Job: keep the coils' end turns off the front end of a stepper motor's stator, and stop them sliding inward or outward. The coils are wound over this part by needle.

Datum is the stator's end face and the motor's axis. Eight poles, 3.9 mm wide, stand 45 degrees apart. The slots between them run from 14.2 to 19 mm off the axis, measured square to the slot walls there, and have a coat that may take 0.2 mm. Their 3.1 mm openings must stay free for the needle. Each coil has 26 turns of 0.63 mm wire, which pile up 3.3 mm high at the ends.

The 26 mm rotor is later pushed through the middle. The end cap's octagonal pocket is 39.2 mm across flats at a depth of 4.2 and has its floor at 5.1. The winding may reach 130 °C. Yearly need: 30,000.

The part must insulate, stand the wire's pull and survive 130 °C, in a thin shape with many details. Glass-filled nylon, PA6-GF30, injection moulded, does this in one piece.

Two octagonal flanges hold the coils. They are 0.9 mm thick at the root and 4.2 high, just above the end turns, which reach 0.8 + 3.3 = 4.1. The outer flange is 39 mm across flats and fits the cap's pocket. The inner one leaves 27 mm, so the rotor passes with 0.5 mm a side.

Between the flanges, a saddle 0.8 mm thick covers each pole. It is 4.3 mm wide to span the coated pole, and its edges are rounded to 0.7 so that the wire is not bent sharply. Gaps of 3.1 mm in the inner flange continue the slot openings.

Eight tapered dowels, 1.3 mm across and 3 long, enter the slots' outer corners and locate the part until the winding holds it. The mould parts on the flat face against the stator, and the flanges have 0.5 degrees of draft.

The part in CadQuery (millimetres):

```python
"""Front insulator. Lies on the stack's end at z = 0, with its dowels toward +z."""

from math import cos, pi, radians, sin, tan
import cadquery as cq

CORE_DRAFT = 3
POLES = 8
POLE_W = 3.9
SHOE_R = 14.2
YOKE_R = 19
OPENING = 3.1
EPOXY = 0.2  # room for the slots' coat
WALL, WALL_DRAFT, FLANGE_R, FLANGE_T, FLANGE_H, SADDLE_R = 0.8, 0.5, 19.5, 0.9, 4.2, 0.7  # insulators
COIL_FROM, COIL_TO = SHOE_R + EPOXY, FLANGE_R - FLANGE_T
COIL_R, COIL_W = (COIL_FROM + COIL_TO) / 2, COIL_TO - COIL_FROM
DOWEL_D = 1.3
DOWEL_L = 3
SPREAD = FLANGE_H * tan(radians(WALL_DRAFT))  # what the draft takes over a flange's height


def corners(apothem):
    """An octagon's corners, with its flats facing the poles."""
    radius = apothem / cos(pi / POLES)
    angles = [(2 * i + 1) * pi / POLES for i in range(POLES)]
    return [(radius * cos(a), radius * sin(a)) for a in angles]


def octagon(apothem, end_apothem):
    """A drafted block from z = 0 down to the flanges' rim."""
    return (
        cq.Workplane("YX")
        .polyline(corners(apothem))
        .close()
        .workplane(offset=FLANGE_H)
        .polyline(corners(end_apothem))
        .close()
        .loft(ruled=True)
    )


def flange(outside):
    inside = outside - FLANGE_T
    return octagon(outside, outside - SPREAD).cut(octagon(inside, inside + SPREAD))


def around(body, radius, start=0):
    """One copy of the body per pole, turned to face outward."""
    return (
        cq.Workplane("XY")
        .polarArray(radius, start, 360, POLES)
        .eachpoint(lambda loc: body.val().moved(loc))
    )


def slot_openings():
    """The gaps between the shoes, which let the winding needle in; it is 1.2 across."""
    opening = (
        cq.Workplane("YX")
        .rect(OPENING, YOKE_R - SHOE_R)
        .workplane(offset=FLANGE_H)
        .rect(OPENING + 2 * SPREAD, YOKE_R - SHOE_R + 2 * SPREAD)
        .loft(ruled=True)
    )
    return around(opening, SHOE_R, 180 / POLES)


saddle = (
    cq.Workplane("XY", origin=(0, 0, -WALL))
    .box(COIL_W + WALL, POLE_W + 2 * EPOXY, WALL, centered=(True, True, False))
    .edges("|X and <Z")
    .fillet(SADDLE_R)
)

# narrows both ways from z = 0
dowel = (
    cq.Workplane("XZ")
    .polyline(
        [
            (0, -DOWEL_L / 2),
            (DOWEL_D / 2 - DOWEL_L / 2 * tan(radians(CORE_DRAFT)), -DOWEL_L / 2),
            (DOWEL_D / 2, 0),
            (DOWEL_D / 2 - DOWEL_L * tan(radians(CORE_DRAFT)), DOWEL_L),
            (0, DOWEL_L),
        ]
    )
    .close()
    .revolve(360, (0, 0, 0), (0, 1, 0))
)

insulator = (
    flange(FLANGE_R)
    .union(flange(COIL_FROM))  # two flanges retain the coils
    .union(around(saddle, COIL_R))  # saddles
    .cut(slot_openings())
    .union(around(dowel, (YOKE_R - EPOXY - DOWEL_D / 2) / cos(pi / POLES), 180 / POLES))  # dowels in the slots' corners
)

result = insulator
```
